I need the top plate of a small three-wheeled teaching robot. Users fix boards and sensors to it with M3 screws, in patterns we can't foresee, and their leads have to come up through it near the wheels.

Work from the robot's middle, with angles in plan. The wheels stand at 90°, 210° and 330°. The plate rests on three posts, 61.5 mm out at 30°, 150° and 270°. Each is 4.7 mm across flats, and an M3 screw from above goes into its end. The plate may reach 130 mm out, must give a mounting surface at least 90 mm out toward each wheel, and may weigh 300 g at most.

It carries 2 kg anywhere, and a hand presses near the middle with up to 80 N. Indoor use, 3,000 a year.

The mass limit shapes the outline. A full disc reaching 98 mm out would weigh over 400 g in 2 mm steel. A triangle with its corners cut off reaches 96 mm toward each wheel, still holds the posts 3.5 mm inside its long edges, and weighs about 260 g.

Laser-cut S355 needs no tool for the slots. They are 4 mm wide, so an M3 screw slides along them: eight radial ones, and eight parallel to one axle. The two radial slots on that axle end 5 mm short of the others, because at full length one would break into a post hole. A curved slot 10 mm wide at each corner lets leads up, with four 3.5 mm holes beside it.

The weakest line runs along two opposite radial slots, where 44 mm of metal is left. A third of 80 N at 61.5 mm bends it to 56 MPa on average. Slot ends see more, and 355 MPa of yield leaves room for that. Powder coat keeps off rust.

CAD program (CadQuery, mm):

```python
"""Upper deck."""

import math

import cadquery as cq

axles = {"rear": 90, "left": 210, "right": 330}  # direction of each axle in plan
sides = (30, 150, 270)  # direction of the long edges and their posts
deck_t = 2
long_edge_r, short_edge_r, corner_r = 65, 96, 4
centre_hole_d, slot_w, m3_clear = 20, 4, 3.4
spare_hole_d = 3.5
outer_holes, middle_holes = (87, 15), (82, 8)  # along an axle, and to each side of it
star_from, star_to, star_axial_to = 20, 59, 54  # upper deck: centres of the radial slots' ends
near_slots, near_slot_y = (32, 55.5), 20
far_slots, far_slot_y = ((-30, -8), (8, 22.5)), 50
arc_slot_r, arc_slot_w, arc_slot_angle = 69.5, 10, 16
post_r = 61.5


def both_sides(*places):
    return [(x, side * y) for x, y in places for side in (1, -1)]


def polar(r, angle):
    return r * math.cos(math.radians(angle)), r * math.sin(math.radians(angle))


def triangle(edge_r, rotation):
    # a triangle's corners are twice as far out as its edges
    return cq.Workplane("XY").transformed(rotate=(0, 0, rotation)).polygon(3, 4 * edge_r).extrude(deck_t)


def deck_outline():
    outline = triangle(long_edge_r, axles["rear"]).intersect(triangle(short_edge_r, sides[0]))
    outline = outline.edges("|Z").fillet(corner_r)
    holes = (
        cq.Workplane("XY")
        .circle(centre_hole_d / 2)
        .polarArray(post_r, sides[0], 360, 3)
        .circle(m3_clear / 2)
        .extrude(deck_t)
    )
    return outline.cut(holes)


deck = deck_outline()

# arc slot and spare holes of one axle, drawn along +X
inner_r, outer_r = arc_slot_r - arc_slot_w / 2, arc_slot_r + arc_slot_w / 2
half_angle = arc_slot_angle / 2
axle_cuts = (
    cq.Workplane("XY")
    .moveTo(*polar(inner_r, -half_angle))
    .threePointArc((inner_r, 0), polar(inner_r, half_angle))
    .tangentArcPoint(polar(outer_r, half_angle), relative=False)
    .threePointArc((outer_r, 0), polar(outer_r, -half_angle))
    .tangentArcPoint(polar(inner_r, -half_angle), relative=False)
    .close()
    .pushPoints(both_sides(outer_holes, middle_holes))
    .circle(spare_hole_d / 2)
    .extrude(deck_t)
)
for direction in axles.values():
    deck = deck.cut(axle_cuts.rotate((0, 0, 0), (0, 0, 1), direction))

# the mounting slots are mirrored about the right axle
slots = cq.Workplane("XY").transformed(rotate=(0, 0, axles["right"]))
for angle in range(0, 360, 45):
    end = star_to if angle % 180 else star_axial_to
    slots = slots.pushPoints([polar((star_from + end) / 2, angle)]).slot2D(end - star_from + slot_w, slot_w, angle)
slots = slots.rarray(sum(near_slots), 2 * near_slot_y, 2, 2).slot2D(near_slots[1] - near_slots[0] + slot_w, slot_w)
for start, end in far_slots:
    slots = slots.pushPoints(both_sides(((start + end) / 2, far_slot_y))).slot2D(end - start + slot_w, slot_w)
deck = deck.cut(slots.extrude(deck_t))

result = deck
```
